Job: one of two parallel members in a suction gripper's frame. It hangs under a 10 mm bridge plate and carries two crosswise bars beneath it.

Datum is the member's own centre, y along it. The bridge plate ends at y ±60 and has M5 screws coming down at y ±45, 10 outboard of the centreline. The crosswise bars lie at y ±120. Each has a slot along its top that takes M5 nuts, and its screw comes down on the member's centreline. The plate's underside and the crosswise bars' tops are 20 apart.

If the gripper comes down on an obstacle, each crossing is pushed up with 245 N. The rear end must stay within y 280, just short of the carriage. Keep it light, as it is accelerated all day. We need 120 a year.

The bridge screws sit 10 off centre and the crossing screws on the centreline. A 40 x 20 slotted profile gives both: its slots lie 10 either side of the middle, with solid metal between them.

It is bought as 6063 stock, sawn to 280 and anodised. The only machining is two 5.5 through holes at y ±120. They pass through the 9 wide rib between the slots and leave 1.75 each side. That is thin, but bending is nil there, because the load enters at that point.

The highest moment is at the bridge plate's edge, against which the bar is pushed: 245 N x 60 mm = 15 N m. On a section modulus of about 1,550 mm³ that is 10 MPa.

The bridge's M5 nuts slide into the outer upper slot, so that joint needs no drilling here. The bar runs 20 past each crossing's screw, which covers the crosswise bar's full width, and ends at y 140, well inside the rear limit. It weighs 0.41 kg. A bar of 520 would also stay inside that limit, but nothing is fixed beyond the crossings: it would weigh 0.76 kg, and nearly half of that would be idle.

The part in build123d (millimetres):

```python
"""Side bar."""

from build123d import *

UP = (0, 0, 1)
RIGHT = (1, 0, 0)
BACK = (0, 1, 0)
SIDES = (-1, 1)
HANGING = (Align.CENTER, Align.CENTER, Align.MAX)


def at(x=0, y=0, z=0, axis=UP, x_dir=None):
    """A place whose z points along axis. A hole or screw there runs against the axis."""
    return Location(Plane((x, y, z), x_dir or (BACK if axis[0] else RIGHT), axis))


CLEARANCE = {4: 4.5, 5: 5.5, 6: 6.6, 8: 9, 10: 11, 12: 13.5, 16: 17.5}
PROFILE, PROFILE_SLOT = 20, (6.2, 1.8, 11, 6.6)  # 20 series T-slot: mouth, lip, width, depth
SIDE_BAR_L = 280  # ends 20 past each crossing's screw; more would be idle weight
CROSS_BAR_Y = 120


def drill(places, d, depth):
    with Locations(*places):
        Cylinder(d / 2, depth, align=HANGING, mode=Mode.SUBTRACT)


def clear(places, size, depth):
    drill(places, CLEARANCE[size], depth)


def outline(points, r=0):
    with BuildSketch() as sketch:
        with BuildLine():
            Polyline(*points, close=True)
        make_face()
        if r:
            fillet(sketch.vertices(), r)
    return sketch.sketch


def t_slot(mouth, lip, width, depth):
    """Its mouth lies on the origin and it sinks toward -y."""
    half = [(mouth / 2, 0), (mouth / 2, -lip), (width / 2, -lip), (width / 2, -depth)]
    return outline([(-x, y) for x, y in half] + half[::-1])


def slotted_section(cells):
    groove = t_slot(*PROFILE_SLOT)
    with BuildSketch() as section:
        RectangleRounded(cells * PROFILE, PROFILE, 1.5)
        with GridLocations(PROFILE, 0, cells, 1):
            with Locations(Pos(0, PROFILE / 2), Pos(0, -PROFILE / 2) * Rot(0, 0, 180)):
                add(groove, mode=Mode.SUBTRACT)
    return section.sketch


SIDE_BAR_BOLTS = [at(0, s * CROSS_BAR_Y, PROFILE / 2) for s in SIDES]

with BuildPart() as bar:
    extrude(Plane.XZ * slotted_section(2), SIDE_BAR_L / 2, both=True)
    clear(SIDE_BAR_BOLTS, 5, PROFILE)

result = bar.part
```
